- Keeps the two shells of a demolition grapple in step: it ties a pin on one to a pin on the other, and two work side by side.
- Pin centres 745 mm apart, pins 60 mm across. Each turns in a hardened bush, 75.1 mm outside and 48 mm long, which is pressed into this part.
- At both ends it runs in a fork 50 mm wide between flat plates.
- Load when only one shell meets resistance: 168 kN of push or 141 kN of pull.
- The lower pin brings its own grease. The upper one does not and needs an M10 x 1 nipple.
- Both links must be equally long, or one takes all the load.
- Dust and grit; greased once a shift. 600 a year.

Push governs. A shank of 50 x 40 mm has 2,000 mm², so 84 MPa. Over 745 mm it is too stocky for Euler's formula, whose 1,000 kN would mean 500 MPa, above the yield point of 345 MPa. Johnson's formula gives 285 MPa, so it buckles sideways at about 570 kN, 3.4 times the load. S355 plate is enough, and a forging would need dies for a part that is flat anyway.

The 40 mm thickness leaves 5 mm to the fork on each side. The bush stands out by 4 mm, so hardened steel meets the fork before the link does.

The eyes are 112 mm across round a 75 mm bore. That leaves 37 x 40 mm of metal in all beside the bush, and the pull of 141 kN gives 95 MPa there. Radii of 80 mm lead from eye to shank.

The outline is plasma cut. Both bores are then drilled in one jig and honed, which makes every link the same length. A hole from the end of the upper eye takes the nipple and leads grease to the bush.

The part in CadQuery (millimetres):

```python
"""Link."""

import math
import cadquery as cq


def polar(r, angle, about=(0, 0)):
    return about[0] + r * math.cos(math.radians(angle)), about[1] + r * math.sin(math.radians(angle))


SIDES = (1, -1)
PIVOT_X, PIVOT_Z = 390, 680
EYE = polar(134, 120)
LUG = polar(136, -95)
BUSH_D = 75
LEAD_IN = 1
LINK_T, LINK_R, LINK_H, LINK_BLEND = 40, 56, 50, 80
EYE_X, EYE_Z = PIVOT_X + EYE[0], PIVOT_Z + EYE[1]
LUG_X, LUG_Z = PIVOT_X + LUG[0], PIVOT_Z + LUG[1]
LINK_L = math.hypot(LUG_X + EYE_X, EYE_Z - LUG_Z)

LINK_EYES = [(s * LINK_L / 2, 0) for s in SIDES]

# where the blends between bar and eyes begin and end
END_X = LINK_L / 2 + LINK_R
BLEND_Y = LINK_H / 2 + LINK_BLEND
BLEND_DX = math.sqrt((LINK_R + LINK_BLEND) ** 2 - BLEND_Y**2)
BAR_X, BAR_Y = LINK_L / 2 - BLEND_DX, LINK_H / 2
NECK_X = LINK_L / 2 - BLEND_DX * LINK_R / (LINK_R + LINK_BLEND)
NECK_Y = BLEND_Y * LINK_R / (LINK_R + LINK_BLEND)

link = (
    cq.Workplane("XY")
    .moveTo(-BAR_X, BAR_Y)
    .lineTo(BAR_X, BAR_Y)
    .tangentArcPoint((NECK_X, NECK_Y), relative=False)
    .threePointArc((END_X, 0), (NECK_X, -NECK_Y))
    .tangentArcPoint((BAR_X, -BAR_Y), relative=False)
    .lineTo(-BAR_X, -BAR_Y)
    .tangentArcPoint((-NECK_X, -NECK_Y), relative=False)
    .threePointArc((-END_X, 0), (-NECK_X, NECK_Y))
    .tangentArcPoint((-BAR_X, BAR_Y), relative=False)
    .close()
    .extrude(LINK_T)
)

# Bored holes with a lead-in at both ends.
link = (
    link.faces(">Z")
    .workplane(origin=(0, 0, LINK_T))
    .pushPoints(LINK_EYES)
    .hole(BUSH_D)
    .edges("%CIRCLE")
    .edges(cq.selectors.RadiusNthSelector(0))
    .chamfer(LEAD_IN)
)

# the lower eye is greased through its pin
nipple = cq.Workplane("YZ", origin=(-END_X, 0, LINK_T / 2))
link = link.cut(nipple.circle(9 / 2).extrude(LINK_R - BUSH_D / 2 + 2))
link = link.cut(nipple.circle(10 / 2).extrude(10))

result = link
```
